A fixed axle for a wheel with its motor inside; 6,000 a year. Zero is the wheel's middle plane, plus is outward.

- Two 6003 bearings (17 x 35 x 10) sit at −20 to −10 and 8 to 18. Their inner rings slide on the axle. A wave washer, 0.6 mm high when pressed, preloads the outer one from its inboard side.
- The stator, bore 20 mm, sits from −9 to 5 and is keyed with a 4 x 4 x 10 key centred at −2.
- The suspension arm, 12 mm thick, has its outer face at −27. Its slot is 13.4 mm wide with a round crown for 16 mm, open below, and a clamp closes it.
- The motor's leads come in through a slot in the stator's bore at −3, opposite the key, and must leave at the inner end through a grommet for an 8.5 mm hole.

Loads: 400 N upward at the wheel, 110 N sideways at the floor, 85 mm below, and 12 N m of motor torque.

The axle stands still, so it can be hollow: an 8.5 mm bore, 46 mm deep, meets an 8 mm cross hole under the stator, and the leads need no slip ring.

From the inside out it has a 16 mm end with flats 13 mm apart, which stop the torque in the arm's slot, then a 17 mm bearing seat, 20 mm for the stator, a 22 mm collar and the second seat. The collar stops the stator on one side and backs the wave washer on the other. The seats are 16.99 mm, so the inner rings slide and the washer can preload them.

The weakest place is at the arm's face: (400 × 27 + 110 × 85) / 359 = 56 MPa, easy for C45. It is turned and drilled, then flats and keyway are milled. The three seats are ground in one set-up, so that both bearings and the stator run true to each other.

CAD program (CadQuery, mm):

```python
"""Axle."""

import cadquery as cq

WHEEL_X = 190
BEARING_BORE = 17
BEARING_W = 10
BEARING_ZS = (-20, 8)
AXLE_SEAT_D, WAVE_WASHER_H = BEARING_BORE - 0.01, 0.6  # g6: the outer rings turn and are tight, the inner rings slide on
AXLE_D, AXLE_END_D, AXLE_FLATS, AXLE_BORE, AXLE_END_Z, AXLE_HOLE_Z = 20, 16, 13, 8.5, -44, -3
AXLE_BORE_L = 46
AXLE_HOLE_D = 8
KEY_W, KEY_L, KEY_DEPTH, KEY_Z = 4, 10, 2.5, -2  # DIN 6885 A
ARM_X = 157
ARM_T = 12

AXLE_SHOULDER_Z = ARM_X + ARM_T / 2 - WHEEL_X
STATOR_Z1 = 5
AXLE_COLLAR_Z = BEARING_ZS[1] - WAVE_WASHER_H
AXLE_PROFILE = [(AXLE_END_D / 2 - 0.5, AXLE_END_Z), (AXLE_END_D / 2, AXLE_END_Z + 0.5), (AXLE_END_D / 2, AXLE_SHOULDER_Z + 1.5), (AXLE_SEAT_D / 2, AXLE_SHOULDER_Z + 3),
                (AXLE_SEAT_D / 2, BEARING_ZS[0] + BEARING_W), (AXLE_D / 2 - 0.3, BEARING_ZS[0] + BEARING_W), (AXLE_D / 2, BEARING_ZS[0] + BEARING_W + 0.6), (AXLE_D / 2, STATOR_Z1),
                (11, STATOR_Z1), (11, AXLE_COLLAR_Z), (AXLE_SEAT_D / 2, AXLE_COLLAR_Z), (AXLE_SEAT_D / 2, 16.7), (AXLE_SEAT_D / 2 - 0.5, 17.5)]

axle = (
    cq.Workplane("XZ")
    .polyline([(0, AXLE_END_Z), *AXLE_PROFILE, (0, AXLE_PROFILE[-1][1])])
    .close()
    .revolve(360, (0, 0, 0), (0, 1, 0))
)

flats = (
    cq.Workplane("XY", origin=(0, 0, AXLE_END_Z))
    .rarray(1, AXLE_FLATS + 10, 1, 2)
    .rect(20, 10)
    .extrude(AXLE_SHOULDER_Z - AXLE_END_Z)
)
keyway = (
    cq.Workplane("XZ", origin=(0, -(AXLE_D / 2 - KEY_DEPTH), KEY_Z))
    .slot2D(KEY_L, KEY_W, 90)
    .extrude(5)
)
axle = axle.cut(flats).cut(keyway)

# way for the leads
bore = cq.Workplane("XY", origin=(0, 0, AXLE_END_Z)).circle(AXLE_BORE / 2).extrude(AXLE_BORE_L)
side_hole = cq.Workplane("XZ", origin=(0, 0, AXLE_HOLE_Z)).circle(AXLE_HOLE_D / 2).extrude(-15)
axle = axle.cut(bore).cut(side_hole)

result = axle
```
